Four of these wheels carry and drive a dancing toy robot, which makes 800,000 a year. Each sits on the 2 mm end of a steel axle, 4 mm long and knurled, which begins at a 2.8 mm shoulder, and it has 4.7 mm of room between the gear case's 5.8 mm bearing boss and the foot's wall; round it goes a soft tyre, 3.2 mm wide with a 15.4 mm bore that should be stretched by about 4%, and with a groove inside, 1.2 mm wide at its floor and 17 mm across. A wheel passes up to 52 mN·m from axle to tyre when a child holds it alone, must not lose the tyre when the robot spins and drags it sideways, and should need no sorting on the line.

Nothing turns inside this wheel, so it needs grip rather than glide, and ABS, moulded, holds a knurl well. The bore is 1.96 mm in the middle, for a press fit on the 2 mm end, and its draft opens it to 2 mm near the faces, where only the knurl's raised crests bite. At that 1 mm radius the torque is 52 N round the knurl. A lead-in of 0.3 mm at each face leaves 3.4 mm of the 4 mm to grip; 52 N over π × 2 × 3.4 = 21 mm² is 2.4 MPa of shear, well within the strength of ABS.

The rim is 16 mm across, which stretches the tyre by 0.6 mm, the 4% asked. A ridge 1.2 mm wide and 0.5 mm high sits in the tyre's groove and keeps it from rolling off sideways.

Between hub and rim the web is only 1.4 mm thick, so that the wheel cools evenly and stays round. The 4.8 mm hub stands level with the rim and runs against the case's boss.

Both faces are the same, so the wheel can go on either way. The mould parts at the ridge and is gated there, where the tyre covers both marks.

CAD program (CadQuery, mm):

```python
"""Wheel."""

import cadquery as cq

WHEEL_W = 4
HUB_D = 16
SHAFT_D = 2
RIDGE = (1.2, 0.5)


def turned(steps):
    """A closed (radius, z) outline turned about z."""
    return cq.Workplane("XZ").polyline(steps).close().revolve(360, (0, 0, 0), (0, 1, 0))


def make_wheel():
    """The same either way round; the ridge keeps the tyre on."""
    r, w, bore, (wide, high) = HUB_D / 2, WHEEL_W / 2, SHAFT_D / 2 - 0.02, RIDGE
    right = [
        (bore + 0.02, w - 0.3),
        (bore + 0.2, w),
        (2.4, w),
        (2.45, 0.7),
        (r - 1.4, 0.7),
        (r - 1.35, w),
        (r - 0.3, w),
        (r - 0.02, w - 0.3),
        (r, wide / 2),
        (r + high - 0.1, wide / 2 - 0.1),
    ]
    return turned([(bore, 0), *right, (r + high, 0), *[(x, -z) for x, z in right[::-1]]])


result = make_wheel()
```
